Please design the cover over the middle of a robot's turntable. Cables rise there through a fixed tube, 80 mm outside, which ends 1 mm below the turntable's hub face. A shaft seal round the tube sits in a 100 mm recess in that face. The face is 147 mm in diameter. Your cover turns with the hub, keeps fertilizer dust off the seal, and carries an upright pipe on the same axis, 60 mm outside and 56 mm inside, through which the cables leave. The pipe is steel and 115 mm tall, and bears a few kilograms of cable and its twist. The cover has to come off when the seal is changed. We need 300 a year.

This is a flat ring that closes a recess and holds a light pipe. I cut it by laser from 3 mm S235 sheet, because the steel pipe can then be welded straight onto it.

The outside is 146 mm, just inside the edge of the hub face. The middle hole is 56 mm, equal to the pipe's bore, so the cables meet no step where they pass from cover to pipe.

Four 5.5 mm holes for M5 screws lie on a 126 mm circle. That leaves 10 mm of metal between each hole and the seal's recess, and 7 mm to the rim. With the cables drawn out and the screws undone, cover and pipe lift off together and the seal is free.

The blank is tumbled to take off the sharp laser edges, then painted after welding.

The model, in CadQuery:

```python
"""Tube cover."""

import cadquery as cq

CLEAR = {3: 3.4, 4: 4.5, 5: 5.5, 6: 6.6, 8: 9, 10: 11, 12: 13.5, 16: 17.5, 20: 22}
STANDPIPE_D = 60
STANDPIPE_WALL = 2
COVER_D = 146
COVER_T = 3
GROMMET_HOLE = STANDPIPE_D - 2 * STANDPIPE_WALL

result = (
    cq.Workplane("XY")
    .circle(COVER_D / 2)
    .circle(GROMMET_HOLE / 2)
    .polarArray(126 / 2, 45, 360, 4)
    .circle(CLEAR[5] / 2)
    .extrude(COVER_T)
)
```
